- A flat cable, 26 mm wide and 0.9 thick, hangs in a moving loop inside a lab instrument. This part holds it at the loop's ends, so that no pull reaches the plugs.
- It presses the cable against a flat metal sheet, through a bought rubber pad of 26 × 6 × 2 mm. The pad should be squeezed by 0.4 mm, which gives about 150 N, however hard the screws are tightened.
- M3 fixing points lie 34 mm apart, on a line across the cable's middle.
- At one end of the loop a single grip hangs under a sheet. At the other, two stand side by side, 11 mm apart between centres, and also carry a light sheet trough 52 mm wide.
- The cable must not be cut or chafed.
- Three per instrument, 1,200 a year.

The squeeze must not depend on the screws, so the bar bottoms on the sheet and a groove sets the gap. Its depth is 2 + 0.9 − 0.4 = 2.5 mm. It is 26.5 mm wide, for the 26 mm cable and pad.

The bar is 44 × 10 × 5 mm. At 10 mm, two fit on the 11 mm spacing with 1 mm between them. The solid ends beside the groove carry the 3.4 mm screw holes and support the trough.

Under the groove 2.5 mm of metal is left. The pad's 150 N bends it between the screws with 75 × (17 − 6.5) = 790 N mm. Over 10 × 2.5² / 6 = 10.4 mm³ that is 76 MPa, far below the yield of 6061-T6.

It is milled from plate, since 1,200 small bars a year don't call for a tool. Tumbling then rounds the groove's edges, where the cable would chafe.

CAD program (CadQuery, mm):

```python
"""Ribbon grip."""

import cadquery as cq

PASS = {3: 3.4, 4: 4.5, 5: 5.5, 6: 6.6}  # clearance holes
CORNER_R = 2
RIBBON_W = 26
RIBBON_T = 0.9
GRIP_W, GRIP_L, GRIP_H, GRIP_HOLES = 44, 10, 5, 34  # these bars grip the flat cable at both ends of its moving loop, and two of them carry the trough
GRIP_PAD, GRIP_SQUEEZE = (RIBBON_W, 6, 2), 0.4  # a rubber pad in each bar's groove presses the cable with 150 N once the bar is screwed down
GRIP_GROOVE = GRIP_PAD[2] + RIBBON_T - GRIP_SQUEEZE

groove = (
    cq.Workplane("XY")
    .workplane(offset=GRIP_H - GRIP_GROOVE)
    .rect(RIBBON_W + 0.5, GRIP_L)
    .extrude(GRIP_GROOVE)
)

grip = (
    cq.Workplane("XY")
    .rect(GRIP_W, GRIP_L)
    .extrude(GRIP_H)
    .edges("|Z")
    .fillet(CORNER_R)
    .cut(groove)
    .cut(
        cq.Workplane("XY")
        .pushPoints([(-GRIP_HOLES / 2, 0), (GRIP_HOLES / 2, 0)])
        .circle(PASS[3] / 2)
        .extrude(GRIP_H)
    )
)

result = grip
```
